An overhead hoist picks up a wafer pod by this flange. Take the centre of its top face as datum, z up, front toward -y.

The hoist's side follows SEMI E47.1: 142 mm square, with a 45° centring cone, 68 mm across at z -2 and 18 mm deep. Orientation notches 11 mm wide and 6 mm deep sit at x ±28 on the front edge, x -28 on the rear edge, and y 28 on both side edges. The jaws grip under the rim; from 58 mm off either centreline outward, nothing may hang below z -10.

The pod's roof offers four 12 mm bosses with 4.1 mm pilot holes at x ±38, y ±38, their ends at z -14.

Load: 170 N upward, shared by two opposite edges. It must not hold charge, and is washed at 70 °C. We need 20,000 a year.

The jaws lift at the edges while the roof holds at x and y ±38, so the plate bends between the two. It is 3.5 mm thick, less a shallow 0.8 mm groove at 52 mm from the axis. There, without counting ribs, 85 N x 19 mm / (116 x 2.7² / 6) is about 11 MPa, which is low for PC.

A 3 mm skirt and 2.2 mm ribs stiffen the rim. Under the rim neither goes below z -8, clear of the jaws. Four hollow legs reach down to the bosses, with 3 mm of floor under each screw head. The screws thus sit well below the hoist's face.

The cone has a wall of its own, not a solid block round it, so it cools evenly. Conductive PC, injection moulded, lets charge pass. The cavity forms the top, cone and screw seats, the core the ribs.

CAD program (build123d, mm):

```python
"""Top flange."""

from functools import cache
from math import atan2, degrees, radians, tan
from build123d import *

WALL = 3
RIB = 2.2
DRAFT = 1
CLEAR_D = 5.3
SINK_D = 11
FLANGE_W = 142
FLANGE_T = 8
FLANGE_LEG = 14
FLANGE_SCREW = 38
NOTCH = 28
CONE_D, CONE_DEPTH = 68, 18
FLANGE_SCREWS = [(s * FLANGE_SCREW, t * FLANGE_SCREW) for s in (-1, 1) for t in (-1, 1)]
DOWN = Rot(180, 0, 0)


def slope(angle):
    return tan(radians(angle))


def post(d, height, taper=DRAFT):
    """A round boss or core pin, d across at its foot."""
    return Solid.make_cone(d / 2, d / 2 - height * slope(taper), height)


def block(width, length, radius, height, taper=DRAFT):
    """A drafted block with round corners, width by length at its foot."""
    with BuildPart() as part:
        with BuildSketch():
            RectangleRounded(width, length, radius) if radius else Rectangle(width, length)
        extrude(amount=height)
        draft(part.faces().sort_by(Axis.Z)[1:-1], Plane.XY, taper)
    return part.part


def rib(start, end, height, thick=RIB):
    """A drafted rib from start to end."""
    run = Vector(end) - Vector(start)
    return Pos(Vector(start) + run / 2) * Rot(0, 0, degrees(atan2(run.Y, run.X))) * block(run.length + thick, thick, 0, height)


@cache
def make_top_flange():
    edge = FLANGE_W / 2
    notches = [Pos(s * NOTCH, -edge) for s in (-1, 1)] + [Pos(-NOTCH, edge)] + [Pos(s * edge, NOTCH) * Rot(0, 0, 90) for s in (-1, 1)]
    with BuildPart() as flange:
        with Locations(Pos(0, 0, -1) * DOWN):
            add(block(FLANGE_W, FLANGE_W, 6, FLANGE_T - 1))
            with Locations((0, 0, WALL - 0.5)):
                add(block(FLANGE_W - 2 * WALL, FLANGE_W - 2 * WALL, 3, FLANGE_T, -DRAFT), mode=Mode.SUBTRACT)
        with Locations((0, 0, -1)):
            add(block(FLANGE_W - 14, FLANGE_W - 14, 4, 1))
        with BuildSketch():
            RectangleRounded(108, 108, 5)
            RectangleRounded(104, 104, 3, mode=Mode.SUBTRACT)
        extrude(amount=-0.8, mode=Mode.SUBTRACT)
        with Locations(Pos(0, 0, -2) * DOWN):
            for turn in range(0, 360, 90):
                add([Rot(0, 0, turn) * rib((-edge + 2.5, FLANGE_SCREW + 6), (edge - 2.5, FLANGE_SCREW + 6), FLANGE_T - 2.5),
                     Rot(0, 0, turn) * rib((-FLANGE_SCREW, FLANGE_SCREW + 6), (FLANGE_SCREW, FLANGE_SCREW + 6), FLANGE_LEG - 3),
                     Rot(0, 0, turn) * rib((25, 0), (edge - 2.5, 0), FLANGE_T - 2.5)])
            with Locations(*FLANGE_SCREWS):
                add(post(SINK_D + 7, FLANGE_LEG - 2))
        r = CONE_D / 2
        with BuildSketch(Plane.XZ):  # the hoist's centring cone
            Polygon((0, -1), (0, -CONE_DEPTH - WALL), (r - CONE_DEPTH + WALL, -CONE_DEPTH - WALL), (r + 5, -1), align=None)
        revolve()
        with BuildSketch(Plane.XZ):
            Polygon((0, 0), (0, -CONE_DEPTH), (r - CONE_DEPTH + 2, -CONE_DEPTH), (r, -2), (r + 2, -2), (r + 2.2, 0), align=None)
        revolve(mode=Mode.SUBTRACT)
        with Locations(*[Pos(x, y) * DOWN for x, y in FLANGE_SCREWS]):
            add(post(SINK_D + 2, FLANGE_LEG - WALL), mode=Mode.SUBTRACT)
            Cylinder(CLEAR_D / 2, 2 * FLANGE_LEG, mode=Mode.SUBTRACT)
        with GridLocations(102, 32, 2, 2):
            Cylinder(3.5, 8, mode=Mode.SUBTRACT)
        with GridLocations(102, 102, 2, 2):
            Cylinder(3, 3, mode=Mode.SUBTRACT)
        with Locations(*[at * Pos(0, 0, -FLANGE_T) for at in notches]):  # orientation notches
            add(block(11, 12, 2, FLANGE_T + 1), mode=Mode.SUBTRACT)
    return flange.part


result = make_top_flange()
```
